Second link of a plate-handling robot, hung under its elbow. Datum: wrist axis, y toward the elbow, z 0 on top of the upper wrist bearing.

- Wrist: two bearings, 37 mm outside, 7 mm high, 1.5 mm apart. The gripper turns below z −16.5. A belt wheel, 42 mm over the belt, runs from z 1 to 8.
- Elbow: a 40 mm hub lands from above at z 9, y 204. It has four M4 threads on 14 mm radius at 45 degrees, and 5 mm pins at x ±14. Round it, three M3 screws for a cover enter from above on 28 mm radius, the first at y 232.
- Motor deck: lies at z 9, M3 screws at (−14.5, 78), (31, 78), (−21, 168), (31, 168). The motor at (6, 113) slides 5 mm in, 1.5 mm out. Its 13 mm pinion hub reaches z −4.3; three screws on 15 mm radius, the first at y 128, are reached from below.
- A lower cover lies against z −3. Its four M3 screws enter the motor deck's four threaded holes from below, 4.5 mm deep.
- Both covers have 2.5 mm walls round the link. Their outline is 57 mm wide round the wrist and 74 mm round the elbow, and between these bowed toward +x on radii of 750 mm on the +x side and 480 mm on the −x side. At the wrist the upper cover ends at z 2.6; the lower one begins only at y 29.5.

Load: 10 N, 100 mm beyond the wrist. 200 yearly.

Between cover and deck there are 12 mm, so the link is a shallow tray milled from 6061-T6 and anodised. Floor and walls are 2.5 mm. Where the tray ends, at y 158, the load gives 10 N x 0.258 m = 2.6 N m, or about 14 MPa. From there to the elbow the link is solid, for the hub's screws.

Those M4 heads sit in counterbores 4.5 mm deep, flush under the cover. One pin has a round hole and the other a slot toward it, so the pins set the angle without fighting each other.

At the wrist a 54 mm nose reaches down to z −15.5, 1 mm above the gripper. It holds both bearings against a 1.5 mm lip. The floor has a 15 mm wide window for the sliding pinion hub and 7 mm holes for a key. In plan the link is bowed to one side.

CAD program (FreeCAD, mm):

```python
"""Forearm."""

import math
import FreeCAD as App
import Part
from FreeCAD import Vector

SLACKEN = 5
TIGHTEN = 1.5
WRIST_MOTOR = (6, 113)
WRIST_WINDOW = 15
FOREARM = 204
BEARING_D = 37
BEARING_H = 7
LIP_T = 1.5
NOSE_Z, SEAT_D = -2 * BEARING_H - LIP_T, BEARING_D + 0.03
DECK_Z = 9
TRAY_WALL = 2.5
KEY_D = 7
ELBOW_D = 74
FORE_BOW = (750, 480)
FORE_INSET = 3.5
FORE_Z = -3
WRIST_D = 57
FORE_SEAM = [(-40, 2.6), (26, 2.6), (70, -0.5), (FOREARM + 40, -1.5)]


def around(r, n, start=0, centre=(0, 0)):
    angles = [math.radians(start + 360 * k / n) for k in range(n)]
    return [(centre[0] + r * math.cos(a), centre[1] + r * math.sin(a)) for a in angles]


def disc(d, z0, z1, at=(0, 0)):
    return Part.makeCylinder(d / 2, z1 - z0, Vector(at[0], at[1], z0))


def prism(face, z0, z1):
    return face.translated(Vector(0, 0, z0)).extrude(Vector(0, 0, z1 - z0))


def arc(centre, a, b):
    """The short arc from a to b about a centre."""
    middle = centre + ((a + b) * 0.5 - centre).normalize() * (a - centre).Length
    return Part.Arc(a, middle, b).toShape()


def slot(a, b, width):
    """A face round about a and b."""
    along = (b - a).normalize() * (width / 2)
    across = Vector(-along.y, along.x, 0)
    return Part.Face(Part.Wire([
        Part.LineSegment(a - across, b - across).toShape(),
        Part.Arc(b - across, b + along, b + across).toShape(),
        Part.LineSegment(b + across, a + across).toShape(),
        Part.Arc(a + across, a - along, a - across).toShape(),
    ]))


def motor_slot(motor, width):
    """The way of something round that slides with a motor."""
    x, y = motor
    return slot(Vector(x, y - SLACKEN, 0), Vector(x, y + TIGHTEN, 0), width)


FLAT_HOLES = around(15, 3, 90)
FORE_BOSSES = [(-14.5, 78), (31, 78), (-21, 168), (31, 168)]
SLOT_PLAY, SLOT_GIVE = 0.02, 1  # of a pin, across and along its slot
DOWEL_D = 5
TAP_D = 3
HUB_CLEARANCE, HUB_HEAD_D, HUB_GRIP = 4.5, 7.5, 7.5
RIGHT_BOW, LEFT_BOW = FORE_BOW[0], -FORE_BOW[1]


def bow_centre(bow):
    r0, r1 = WRIST_D / 2, ELBOW_D / 2
    y = ((bow - r0) ** 2 - (bow - r1) ** 2 + FOREARM**2) / (2 * FOREARM)
    return Vector(-math.sqrt((bow - r0) ** 2 - y**2), y, 0)


def on_bow(bow, inset, point):
    """The point of a bowed side that is nearest to the given one."""
    centre = bow_centre(bow)
    return centre + (point - centre).normalize() * abs(bow - inset)


def wrist_arc(inset):
    a, b = (on_bow(bow, inset, Vector(0, 0, 0)) for bow in (LEFT_BOW, RIGHT_BOW))
    return Part.Arc(a, Vector(0, inset - WRIST_D / 2, 0), b).toShape()


def forearm_plan(inset=0):
    """Round at wrist and elbow, and bowed between by two arcs that touch both ends."""
    wrist, elbow = Vector(0, 0, 0), Vector(0, FOREARM, 0)
    a, b = on_bow(RIGHT_BOW, inset, wrist), on_bow(RIGHT_BOW, inset, elbow)
    c, d = on_bow(LEFT_BOW, inset, elbow), on_bow(LEFT_BOW, inset, wrist)
    return Part.Face(Part.Wire([
        arc(bow_centre(RIGHT_BOW), a, b),
        Part.Arc(b, Vector(0, FOREARM + ELBOW_D / 2 - inset, 0), c).toShape(),
        arc(bow_centre(LEFT_BOW), c, d),
        wrist_arc(inset),
    ]))


def room_side(bow, inset, y1, corner, boss, boss_r, blend):
    """One side of the room, from the wrist round a boss to the end of the rounded corner at y1."""
    centre = bow_centre(bow)
    boss = Vector(boss[0], boss[1], 0)

    # centres of the fillets between boss and wall
    way = centre - boss
    distance = way.Length
    way.normalize()
    reach = boss_r + blend
    along = (distance**2 + reach**2 - (bow - inset - blend) ** 2) / (2 * distance)
    across = Vector(way.y, -way.x, 0) * math.sqrt(reach**2 - along**2)
    low = boss + way * along - across
    high = boss + way * along + across

    # centre of the corner's fillet
    y = y1 - corner
    end = Vector(centre.x + math.sqrt((bow - inset - corner) ** 2 - (y - centre.y) ** 2), y, 0)

    start = on_bow(bow, inset, Vector(0, 0, 0))
    low_wall = on_bow(bow, inset, low)
    high_wall = on_bow(bow, inset, high)
    end_wall = on_bow(bow, inset, end)
    low_boss = boss + (low - boss) * (boss_r / reach)
    high_boss = boss + (high - boss) * (boss_r / reach)
    tip = end + Vector(0, corner, 0)
    edges = [
        arc(centre, start, low_wall),
        arc(low, low_wall, low_boss),
        arc(boss, low_boss, high_boss),
        arc(high, high_boss, high_wall),
        arc(centre, high_wall, end_wall),
        arc(end, end_wall, tip),
    ]
    return edges, tip


def forearm_room(inset, y1, corner):
    right, right_tip = room_side(RIGHT_BOW, inset, y1, corner, FORE_BOSSES[1], 4, 3.2)
    left, left_tip = room_side(LEFT_BOW, inset, y1, corner, FORE_BOSSES[0], 4, 3.2)
    far_end = Part.LineSegment(right_tip, left_tip).toShape()
    return Part.Face(Part.Wire(right + [far_end] + left[::-1] + [wrist_arc(inset)]))


def joint_holes(motor, window):
    """A bearing seat on each side of the lip, a window for the pinion's hub, and the holes through which a key tensions the belt."""
    holes = [
        disc(SEAT_D, -BEARING_H, DECK_Z),
        disc(SEAT_D, NOSE_Z, NOSE_Z + BEARING_H),
        disc(BEARING_D - 4, NOSE_Z, DECK_Z),
        prism(motor_slot(motor, window), NOSE_Z, DECK_Z),
    ]
    for x, y in FLAT_HOLES:
        holes.append(disc(KEY_D, NOSE_Z, DECK_Z, (motor[0] + x, motor[1] + y)))
    return holes


arm = prism(forearm_plan(FORE_INSET), FORE_Z, DECK_Z)
arm = arm.multiFuse([
    disc(WRIST_D - 1, FORE_Z, FORE_SEAM[0][1]),
    disc(WRIST_D - 3, NOSE_Z, FORE_Z),
]).removeSplitter()

room = forearm_room(FORE_INSET + TRAY_WALL, 158, 6)
arm = arm.cut(prism(room, FORE_Z + 2.5, DECK_Z + 2.5))

for hole in joint_holes(WRIST_MOTOR, WRIST_WINDOW):
    arm = arm.cut(hole)

# deck and shell screws
elbow = (0, FOREARM)
holes = [disc(TAP_D, FORE_Z, DECK_Z, at) for at in FORE_BOSSES + around(28, 3, 90, elbow)]

# hub screws, with their heads sunk from below
for at in around(14, 4, 45, elbow):
    holes.append(disc(HUB_CLEARANCE, FORE_Z, DECK_Z, at))
    holes.append(disc(HUB_HEAD_D, FORE_Z - 0.5, DECK_Z - HUB_GRIP, at))

# The second pin lies in a slot that points at the first.
holes.append(disc(DOWEL_D, FORE_Z, DECK_Z, (14, FOREARM)))
pin_slot = slot(Vector(-14 - SLOT_GIVE / 2, FOREARM, 0), Vector(-14 + SLOT_GIVE / 2, FOREARM, 0), DOWEL_D + SLOT_PLAY)
holes.append(prism(pin_slot, FORE_Z, DECK_Z))

for hole in holes:
    arm = arm.cut(hole)

result = arm.removeSplitter()
Part.show(result)
```
